A robot thumb's base link has to be held by a swinging neck; this part joins the two. Datum: the thumb's middle joint, with x its axis, z toward the tip and y to the back.

The base link's back lies at y 15.5. It carries a dovetail rail, 5.3 mm wide at the root, 1.5 high, with 60° flanks, which ends round about z −32 and runs up to z 6. The link itself ends at z −29; below it a motor cap, flush with its back, carries the rail's last piece and reaches down to z −42. The cap has no screw of its own, so this part must hold it on. A 2 mm countersunk screw enters the link at z 0.5. The neck ends in a tongue 5.5 mm thick, up to z −36.8, at 44° to the rail; its flat underside passes through y 17.7, z −47.9. It has cross holes for an M2 screw at (y 17.6, z −43.8) and a 2 mm pin at (17.6, −39.1).

The thumb's drive can press its pad, at z 57, with up to about 5 N toward the back, and holds 3 N for long spells. The thumb must come off with a screwdriver. Five a year.

The bar is weakest where its foot forks round the tongue, just above the pin. There, 5 N acts at about 95 mm, which makes 475 N mm. Two cheeks of 3.7 x 4 mm have a section modulus of about 19 mm³, so the stress is 25 MPa. That is trivial for 6061-T6, but about half the strength of printed nylon, which would creep under a held grip. Five bars a year are milled from solid, then painted with the fits masked.

The bar is 13 mm wide and 4 mm thick. Its dovetail groove is open at the top and closed round at the bottom, so the thumb slides down onto a firm end and one countersunk screw keeps it there. The same end keeps the motor cap on. The groove has 0.15 mm of play.

The fork's slot is 5.6 mm wide, 0.05 mm clear of the tongue on each side. Pin and screw stand 4.7 mm apart and take the moment as a couple of about 105 N. The screw is threaded into the far cheek, so there is no nut.

The model, in FreeCAD:

```python
"""Side bar. It is drawn about the thumb's middle joint, like the base link."""

import math
import FreeCAD as App
import Part
from FreeCAD import Vector

MOTOR_SCREW_HEAD = 3.8
THUMB_OUT = 44
THUMB_Z = 164
THUMB_LEAN = 46
PIVOT_Z = 118
NECK_W = 5.5
NECK_END = 26
TENON_PLAY = 0.05
BAR_W, BAR_Y, BAR_END, BAR_FOOT, BAR_EDGE = 13, (15.5, 19.5), 6, 21.8, 0.6
BAR_SCREW_Z, RAIL_SCREW_SINK, TENON_Z = 0.5, 4.7, -36.8
NECK_SCREW = (24.7, 120.9)
NECK_PIN = (28.1, 124.2)
NECK_PIN_D = 2
NECK_SCREW_HOLE = 2.1
RAIL_W, RAIL_H, RAIL_ANGLE, RAIL_PLAY, RAIL_Z = 5.3, 1.5, 60, 0.15, -32  # dovetail: its width at the root, and the middle of its round end
CAP_Z = -42
CLEAR = {1.6: 1.8, 2: 2.4, 2.5: 2.9, 3: 3.4, 4: 4.5, 6: 6.6}
FAR = 40
X, Y, Z = Vector(1, 0, 0), Vector(0, 1, 0), Vector(0, 0, 1)


def tan(angle):
    return math.tan(math.radians(angle))


def rod(start, end, d):
    way = Vector(*end) - Vector(*start)
    return Part.makeCylinder(d / 2, way.Length, Vector(*start), way)


def block(xs, ys, zs):
    return Part.makeBox(xs[1] - xs[0], ys[1] - ys[0], zs[1] - zs[0], Vector(xs[0], ys[0], zs[0]))


def outline(*corners):
    points = [Vector(*corner) for corner in corners]
    return Part.Face(Part.makePolygon(points + points[:1]))


def countersunk(start, way, d, head, depth):
    """A screw hole with a 90 degree countersink at its start."""
    hole = Part.makeCylinder(d / 2, depth, start, way)
    return hole.fuse(Part.makeCone(head / 2, 0, head / 2, start, way))


THUMB_BASE = App.Placement(Vector(0, THUMB_OUT, THUMB_Z), App.Rotation(X, -THUMB_LEAN))


def on_bar(y, z):
    """Where a point of the base link's side view lies in the neck's, whose y runs outward from the swing axis and whose z is the height above the bench."""
    point = THUMB_BASE.multVec(Vector(0, y, z))
    return point.y, point.z


def dovetail(z0, z1, play=0):
    """The rail between two heights; it ends round below RAIL_Z."""
    root, high, y = RAIL_W / 2 + play, RAIL_H + play, BAR_Y[0]
    crest = root + high / tan(RAIL_ANGLE)
    rail = outline((-root, y, z0), (root, y, z0), (crest, y + high, z0), (-crest, y + high, z0)).extrude(Z * (z1 - z0))
    if z0 == RAIL_Z:
        half = outline((0, y, z0), (root, y, z0), (crest, y + high, z0), (0, y + high, z0))
        rail = rail.fuse(half.revolve(Vector(0, 0, z0), Y, 180)).removeSplitter()
    return rail


def from_pivot(y, z):
    """Where a point of the neck's side view lies in the base link's."""
    point = THUMB_BASE.inverse().multVec(Vector(0, y, z))
    return point.y, point.z


BAR_SLOT, BAR_CORNER, BAR_ROOT = NECK_W + 2 * TENON_PLAY, 2, 2.5
BAR_OUTLINE = [from_pivot(BAR_FOOT, PIVOT_Z), from_pivot(NECK_END, PIVOT_Z), (BAR_Y[1], TENON_Z), (BAR_Y[1], BAR_END), (BAR_Y[0], BAR_END), (BAR_Y[0], CAP_Z),
               from_pivot(BAR_FOOT, on_bar(BAR_Y[0], CAP_Z)[1])]
BAR_SCREW, BAR_PIN = from_pivot(*NECK_SCREW), from_pivot(*NECK_PIN)

bar = outline(*[(-BAR_W / 2, y, z) for y, z in BAR_OUTLINE]).extrude(X * BAR_W)
for corner, radius in ((BAR_OUTLINE[3], BAR_CORNER), (BAR_OUTLINE[5], BAR_ROOT)):
    middle = Vector(0, *corner)
    bar = bar.makeFillet(radius, [e for e in bar.Edges if (e.CenterOfMass - middle).Length < 1e-4])
bar = bar.makeChamfer(BAR_EDGE, [e for e in bar.Edges if abs(abs(e.CenterOfMass.x) - BAR_W / 2) < 1e-4])

bar = bar.cut(block((-BAR_SLOT / 2, BAR_SLOT / 2), (0, FAR), (-2 * FAR, TENON_Z + TENON_PLAY)))
bar = bar.cut(dovetail(RAIL_Z, BAR_END + 1, RAIL_PLAY))
bar = bar.cut(rod((0, *BAR_SCREW), (-BAR_W, *BAR_SCREW), 2))  # M2
bar = bar.cut(countersunk(Vector(BAR_W / 2, *BAR_SCREW), -X, NECK_SCREW_HOLE, MOTOR_SCREW_HEAD + 0.2, BAR_W / 2))
bar = bar.cut(rod((BAR_W, *BAR_PIN), (-BAR_W, *BAR_PIN), NECK_PIN_D))
bar = bar.cut(countersunk(Vector(0, BAR_Y[1], BAR_SCREW_Z), -Y, CLEAR[2], RAIL_SCREW_SINK, BAR_Y[1] - BAR_Y[0]))

result = bar.removeSplitter()
Part.show(result)
```
